Background: a robot tongue rides on a parallelogram. Its carriage must stay level and must not yaw, so the undriven members have to be equal in length and free of wobble.

Requirements for one such member:

- It joins two parallel pivots 50 mm apart.
- Each pivot is a fixed brass bush of 4.97 mm diameter, with 8.2 mm between its end faces. Both start at the same plane, 0.9 mm from the neighbouring walls.
- It carries up to 20 N along its length, either way, and up to 2 N sideways at one end.
- It swings 69° either side of upright at up to 300°/s, dry and indoors.
- 13.5 mm below the lower pivot lies a base plate.
- 15 are needed a year, and any one must fit any place.

Equal length and little wobble matter here; strength hardly does. The link is printed flat in PLA, solid, and both eyes are then reamed to 5 mm in one jig. The jig, not the printer, sets the 50 mm, so all pieces interchange. That holds only if the reamer has something to cut all round: eyes printed at 5 mm would leave it no sure stock, and the printer would set the distance after all. The model below is therefore the print, with eyes of 4.6 mm, which leaves 0.4 mm on the diameter to ream.

The bar is 12 x 4 mm. A sideways 2 N at the far end gives 2 x 50/(12 x 4²/6) = 3 MPa, and 20 N along it is less still.

A 4 mm eye on a bush with 0.03 mm of play could cock by 0.4°. Each eye is therefore drawn out to 8 mm, which halves that and leaves 0.2 mm of end float. The added length is a cone from 10 to 8 mm, all on one side, so it prints without support and the other face stays flat on the table. Both mouths are printed with a 0.5 mm lead-in, of which the reamer leaves 0.3 mm for the bush.

The model, in OpenSCAD:

```openscad
// Link, as printed; its eyes are then reamed to PIVOT_D.

$fn = 96;
eps = 0.01;

LEAD_IN = 0.3;
LINK_L = 50;
LINK_W = 12;
LINK_T = 4;
LINK_CHAMFER = 0.4;
HUB_L = 8;
HUB_FOOT = 10;
HUB_END = 8;
PIVOT_D = 5;
REAM_STOCK = 0.4;  // on the diameter, for the reamer

// A hole up from z = 0, with a lead-in at both ends.
module bore(d, depth, lead_in) {
    translate([0, 0, -eps])
        cylinder(d = d, h = depth + 2 * eps);
    translate([0, 0, -eps])
        cylinder(r1 = d / 2 + lead_in + eps, r2 = d / 2, h = lead_in + eps);
    translate([0, 0, depth - lead_in])
        cylinder(r1 = d / 2, r2 = d / 2 + lead_in + eps, h = lead_in + eps);
}

// The tapered hub of an eye, its foot sunk into the link by eps.
module hub() {
    taper = (HUB_FOOT - HUB_END) / (HUB_L - LINK_T);
    translate([0, 0, LINK_T - eps])
        cylinder(d1 = HUB_FOOT + taper * eps, d2 = HUB_END, h = HUB_L - LINK_T + eps);
}

// A round end of the link, chamfered at top and bottom.
module link_end() {
    cylinder(d = LINK_W - 2 * LINK_CHAMFER, h = LINK_T);
    translate([0, 0, LINK_CHAMFER])
        cylinder(d = LINK_W, h = LINK_T - 2 * LINK_CHAMFER);
}

module link() {
    difference() {
        union() {
            hull()
                for (y = [0, LINK_L])
                    translate([0, y, 0]) link_end();
            for (y = [0, LINK_L])
                translate([0, y, 0]) hub();
        }
        for (y = [0, LINK_L])
            translate([0, y, 0])
                bore(PIVOT_D - REAM_STOCK, HUB_L, LEAD_IN + REAM_STOCK / 2);  // reaming leaves LEAD_IN at the mouths
    }
}

link();
```
